- A flat deck plate is the floor of a chamber where warm oil is handled. The rim must keep 0.9 l of spilt oil on it and away from the electrics.
- Datum: the deck's top, midway between two sealed columns 95 mm square at x = ±92 mm.
- The deck reaches from x = -274.5 to 304.5 mm and to y = ±174.5 mm. Its two right corners are cut off by 30 mm.
- To stay outside the rim: cable conduits at (205, 149) and (255, 149) with nuts 47 mm across corners, and an earth stud at (140, 149).
- To stay inside: sealed cable glands at (-175, 148) and (45, 148), 28 mm across.
- The floor may be slightly out of level. Hands and trays pass over the rim.
- 100 a year.

How high must it be? Inside the line chosen here about 157,000 mm² remain round the columns, so 0.9 l stand 5.7 mm deep, or 6.4 mm with a drip pan on the deck. A bar 9.5 mm high leaves 3 mm for a sloping floor and is still low enough to reach over.

The rim is one flat bar of 6063, 6.35 mm thick, bent soft round one former, then aged and anodised. All seven bends have the same 15 mm radius on the middle line. A frame of separate strips would have a joint to seal at every corner; this has one, a 0.2 mm gap in the middle of the front.

The line follows the deck's edge and cuts the front right corner. At the rear right it steps forward to y = 118 mm, in front of conduits and stud. The conduit nuts keep 4 mm from it, and both glands stay inside. Sealant under the bar and across the joint glues it down.

The model, in FreeCAD:

```python
"""Deck rim. Glued on the deck all round, and across its joint: no spill reaches the electrics."""

import math

import FreeCAD as App
import Part
from FreeCAD import Vector

RIM, RIM_R, RIM_JOINT = (6.35, 9.525), 15, 0.2  # keeps 1.4 l on the deck, and the basin holds 0.9 to its brim
RIM_X, RIM_Y, RIM_STEP, RIM_CORNER = (-268, 298), 168, (115, 118), 28  # its middle line steps in front of the earth stud and the conduits
UP = Vector(0, 0, 1)
RIM_LINE = [(RIM_JOINT / 2, -RIM_Y), (RIM_X[1] - RIM_CORNER, -RIM_Y), (RIM_X[1], RIM_CORNER - RIM_Y), (RIM_X[1], RIM_STEP[1]), RIM_STEP,
            (RIM_STEP[0], RIM_Y), (RIM_X[0], RIM_Y), (RIM_X[0], -RIM_Y), (-RIM_JOINT / 2, -RIM_Y)]


def rim_side(offset):
    """One side of the rim, offset to the left of its middle line: its edges, first point and last point."""
    points = [Vector(x, y, 0) for x, y in RIM_LINE]
    ways = [(b - a).normalize() for a, b in zip(points, points[1:])]
    first = last = points[0] + UP.cross(ways[0]) * offset
    edges = []
    for corner, before, after in zip(points[1:-1], ways, ways[1:]):
        turn = math.copysign(1, before.cross(after).z)
        setback = RIM_R * math.tan(before.getAngle(after) / 2)
        centre = corner - before * setback + UP.cross(before) * (turn * RIM_R)
        radius = RIM_R - turn * offset
        start = centre - UP.cross(before) * (turn * radius)
        middle = centre + (corner - centre).normalize() * radius
        end = centre - UP.cross(after) * (turn * radius)
        edges += [Part.LineSegment(last, start).toShape(), Part.Arc(start, middle, end).toShape()]
        last = end
    end = points[-1] + UP.cross(ways[-1]) * offset
    edges.append(Part.LineSegment(last, end).toShape())
    return edges, first, end


inner, inner_first, inner_last = rim_side(RIM[0] / 2)
outer, outer_first, outer_last = rim_side(-RIM[0] / 2)
outline = Part.Wire(inner + [Part.LineSegment(inner_last, outer_last).toShape()]
                    + outer[::-1] + [Part.LineSegment(outer_first, inner_first).toShape()])
rim = Part.Face(outline).extrude(UP * RIM[1])

result = rim
Part.show(result)
```
